At the fingertip end of each air actuator, this part ties a bellows to the glove's cloth.

Datum: the cloth's outer face, midway between two 3 mm holes 11.6 mm apart across the finger.

- Bellows: axis 11.5 mm above the cloth. Its end is 10 mm across, closed, rounded to 3 mm, and stops 4.7 mm ahead of the datum. A flat 0.6 mm deep faces the cloth. The first fold begins 3.8 mm behind the datum.
- Cloth: 2 mm, to be pinched to 1.5 mm. It runs on at least 12 mm ahead.
- Plate under the cloth: 16.4 × 6.4 × 1.2 mm ABS, with 2 mm holes at the same pitch.
- Neighbouring fingers leave a lane 20 mm wide.

Pressure pushes the bellows toward the fingertip with 13 N; suction pulls back with 5 N. Both alternate at every stroke. Five to a glove, 150,000 a year.

The push acts 11.5 mm above the cloth, so it tries to tip the part forward over its front edge. The nose therefore reaches 6.5 mm ahead of the studs. They then share 13 × 11.5 / 6.5 = 23 N of lift, under 3 MPa where each stud's shoulder meets the plate.

ABS, injection moulded, welds to the ABS plate. Each stud has a shoulder 1.5 mm down, which sets the cloth's pinch, and a 1.8 mm pilot that finds the plate's hole.

The seat is 10.06 mm across at its floor, leaving a thin film for adhesive, and opens by 0.6° a side. Its floor backs the bellows' closed end, so the push does not load the bond. A matching flat keeps the part square to the bellows.

The foot is cored out from the seat's side to walls of about 1.5 mm, which lessens sink marks there. The nose's front edges, all but the one on the cloth, are rounded to 1.6 mm.

The part in CadQuery (millimetres):

```python
"""Tip cap. Closed toward -y, the fingertip. Its long nose stands on the cloth ahead of the studs, against the bellows' thrust."""

import math
import cadquery as cq

DRAFT = 1
ROOT_R = 5
CEMENT = 0.03
TIP_SEAT = 4.7
NECK_RUN = 8
NECK_FLAT = 0.6
SEAT_LEAD = 0.7
BAND_D, BAND_L, BAND_WALL = 17, 7.4, 1.4
BAND_HEIGHT = 11.5
TIP_NOSE = 6.5
TIP_ROUND = 1.6
TIP_CORE = (14, 6.4)
STUD_D, STUD_PITCH, PILOT_D, PILOT_L, CLOTH_PINCH = 3, 11.6, 1.8, 0.8, 0.5
PLATE_T = 1.2
CLOTH_T = 2
PLUG_TAPER = 0.6

BAND_AXIS = cq.Plane(origin=(0, 0, BAND_HEIGHT), xDir=(1, 0, 0), normal=(0, 0, 1))  # its y runs along the band


def neck_flat(wall):
    """What the flat takes from a neck, less wall. It faces the cloth, and clocks the cap."""
    flat, ramp, reach = ROOT_R - NECK_FLAT - wall, BAND_L / 2 - SEAT_LEAD + wall * math.tan(math.radians(22.5)), 2 * NECK_RUN
    return (
        cq.Workplane(cq.Plane(origin=(0, 0, BAND_HEIGHT), xDir=(0, 0, -1), normal=(1, 0, 0)))
        .polyline([(flat, -reach), (flat + reach, -reach), (flat + reach, ramp + reach), (flat, ramp)])
        .close()
        .extrude(reach, both=True)
    )


def turned(plane, points):
    """A round body about the plane's y, from its (radius, height) outline."""
    return cq.Workplane(plane).polyline(points).close().revolve(360, (0, 0, 0), (0, 1, 0))


def cone(plane, d, start, end, draft=DRAFT):
    """A boss or a core pin that is d across at start, and narrows toward end."""
    return turned(plane, [(0, start), (d / 2, start), (d / 2 - abs(end - start) * math.tan(math.radians(draft)), end), (0, end)])


def neck_seat(floor):
    """The cemented seat of a bellows' neck, with a taper, a lead-in and a flat; floor is measured from the studs' centre line."""
    face, bore = BAND_L / 2, ROOT_R + CEMENT
    mouth = bore + (floor + face - SEAT_LEAD) * math.tan(math.radians(PLUG_TAPER))
    room = turned(BAND_AXIS, [(0, -floor), (bore, -floor), (mouth, face - SEAT_LEAD), (bore + 0.6, face), (0, face)])
    hinge_z = BAND_HEIGHT - (bore - NECK_FLAT)
    return room.cut(neck_flat(-CEMENT).rotate((0, -floor, hinge_z), (-1, -floor, hinge_z), PLUG_TAPER))


PLATE_Z = CLOTH_PINCH - CLOTH_T - PLATE_T


def studs():
    """The plate is welded to the shoulders and pinches the cloth; the pilots locate it, and end 0.4 inside it."""
    shoulder = PLATE_Z + PLATE_T
    end = shoulder - PILOT_L
    stud = turned("XZ", [(0, 1), (STUD_D / 2, 1), (STUD_D / 2, shoulder), (PILOT_D / 2, shoulder), (PILOT_D / 2, end + 0.3), (PILOT_D / 2 - 0.2, end), (0, end)])
    return stud.translate((-STUD_PITCH / 2, 0, 0)).union(stud.translate((STUD_PITCH / 2, 0, 0)))


def foot_core(width, height, floor):
    """Cores a cap's foot out from the side toward +y, clear of the neck's seat."""
    outline = cq.Sketch().rect(width, height).vertices().fillet(0.5).reset()
    return (
        cq.Workplane("XZ", origin=(0, BAND_L / 2, BAND_WALL + height / 2))
        .placeSketch(outline)
        .extrude(BAND_L / 2 + floor, taper=DRAFT)
        .cut(cone(BAND_AXIS, 2 * (ROOT_R + BAND_WALL) + 0.4, -floor, BAND_L / 2))
    )


section = (
    cq.Sketch()
    .segment((-BAND_D / 2, BAND_HEIGHT), (-BAND_D / 2, 0))
    .segment((BAND_D / 2, 0))
    .segment((BAND_D / 2, BAND_HEIGHT))
    .arc((BAND_D / 2, BAND_HEIGHT), (0, BAND_HEIGHT + BAND_D / 2), (-BAND_D / 2, BAND_HEIGHT))
    .assemble()
)

nose = cq.Workplane("XZ").placeSketch(section).extrude(TIP_NOSE, taper=DRAFT)
band = cq.Workplane("XZ").placeSketch(section).extrude(-BAND_L / 2, taper=DRAFT)
cap = nose.union(band).faces("<Y").edges("not <Z").fillet(TIP_ROUND)
cap = cap.union(studs())

# The seat, whose floor backs the bellows' shut end, and the hollow of the foot.
cap = cap.cut(neck_seat(TIP_SEAT)).cut(foot_core(*TIP_CORE, TIP_SEAT))

result = cap
```
